- Small gear of a 2:1 pair in a hand carder; it sits on the cranked shaft.
- Datum: inner face of the front frame, counting rearward.
- Shaft: hexagon bar, 12 mm across flats. The gear must stay where it is pushed, with no rocking.
- It fills the space from a spacer at 4 mm to the large drum's front face at 24 mm.
- Mating gear: 64 teeth, module 2.75, 14.5° pressure angle, teeth from 4 to 18 mm. Tip radius 88.3, root radius 81.4, teeth 2.49 mm thick on the 88 mm pitch radius.
- Axes 132 mm apart, adjustable from 131.8 to 132.5. The flanks get no finishing, so about 0.5 mm of backlash must remain at the closest setting.
- 8 N m in a jam.
- Loose fibre about; 55 °C in storage.
- 300 a year.

Half of 64 gives 32 teeth on a 44 mm pitch radius. The mating teeth lie almost wholly inside their pitch circle, so mine stand almost wholly outside: root 42.9 mm, tip 49.8 mm. That leaves 0.8 mm at both tips, and 0.6 mm at the closest setting. A tooth 5.5 mm thick on the pitch circle leaves 0.65 mm of backlash, and about 0.1 mm less when closed up.

I print it in PETG, face down, so that the plastic runs round each tooth and not across it. A jam puts 163 N near a tip: 163 × 5 / (14 × 5.4² / 6) = 12 MPa at the foot.

The toothed disc is 14 mm thick. A 26 mm hub carries on to 20 mm, up to the drum, and gives the bore its length against rocking. The bore is broached to 11.92 mm for a press fit, with a lead-in at each end. Four curved slots lighten the web.

The model, in CadQuery:

```python
"""Drive gear. Its front face is z = 0, 4 mm behind the front frame's inner face; rearward is -z."""

from math import acos, cos, degrees, radians, sin, tan
import cadquery as cq

MODULE = 2.75
PRESSURE_ANGLE = 14.5
DRIVE_TEETH = 32
DRIVE_RADII = (42.9, 44.2, 49.2, 49.8)
DRIVE_TOOTH = 5.5  # thickness on the pitch circle
SLOT_R, SLOT_W, SLOT_ARC = 31, 14.5, 46
GEAR_T = 14
GEAR_HUB_L = 6
DRIVE_HUB_D = 26
PRESS = 0.08
HEX_AF = 12
HEX_MOUTH = 14.5
HEX_BORE = HEX_AF - PRESS
GEAR_L = GEAR_T + GEAR_HUB_L


def polar(r, angle):
    return (r * cos(radians(angle)), r * sin(radians(angle)))


def toothed(teeth, radii, thickness):
    """A gear's outline: round-tipped teeth and round roots."""
    root, foot, top, tip = radii
    pitch_r, step, pressure = MODULE * teeth / 2, 360 / teeth, radians(PRESSURE_ANGLE)
    base_r = pitch_r * cos(pressure)

    def flank(r, side, turn):
        a = acos(min(base_r / r, 1))
        half = (thickness / 2 / pitch_r + tan(pressure) - pressure - tan(a) + a) * max(base_r / r, 1)
        return polar(r, turn + side * degrees(half))

    middle = (max(foot, base_r) + top) / 2
    outline = cq.Workplane("XY").moveTo(*flank(foot, -1, 0))
    for k in range(teeth):
        turn = k * step
        outline = (
            outline
            .threePointArc(flank(middle, -1, turn), flank(top, -1, turn))
            .threePointArc(polar(tip, turn), flank(top, 1, turn))
            .threePointArc(flank(middle, 1, turn), flank(foot, 1, turn))
            .threePointArc(polar(root, turn + step / 2), flank(foot, -1, turn + step))
        )
    return outline.close()


def hex_bore(depth):
    """Tight on the shaft, with a lead-in at each end."""
    bore = cq.Workplane("XY").polygon(6, HEX_BORE / cos(radians(30))).extrude(-depth)
    for z, direction in ((0, -1), (-depth, 1)):
        lead_in = cq.Solid.makeCone(
            HEX_MOUTH / 2, HEX_MOUTH / 2 - 2, 2, cq.Vector(0, 0, z), cq.Vector(0, 0, direction)
        )
        bore = bore.union(cq.Workplane(obj=lead_in))
    return bore


inner, outer, end = SLOT_R - SLOT_W / 2, SLOT_R + SLOT_W / 2, SLOT_ARC / 2
slot = (
    cq.Workplane("XY")
    .moveTo(*polar(inner, -end))
    .threePointArc((inner, 0), polar(inner, end))
    .tangentArcPoint(polar(outer, end), relative=False)
    .threePointArc((outer, 0), polar(outer, -end))
    .tangentArcPoint(polar(inner, -end), relative=False)
    .close()
    .extrude(-GEAR_T)
)

gear = toothed(DRIVE_TEETH, DRIVE_RADII, DRIVE_TOOTH).extrude(-GEAR_T)
for k in range(4):
    gear = gear.cut(slot.rotate((0, 0, 0), (0, 0, 1), 90 * k))
gear = gear.union(cq.Workplane("XY").circle(DRIVE_HUB_D / 2).extrude(-GEAR_L))

result = gear.cut(hex_bore(GEAR_L))
```
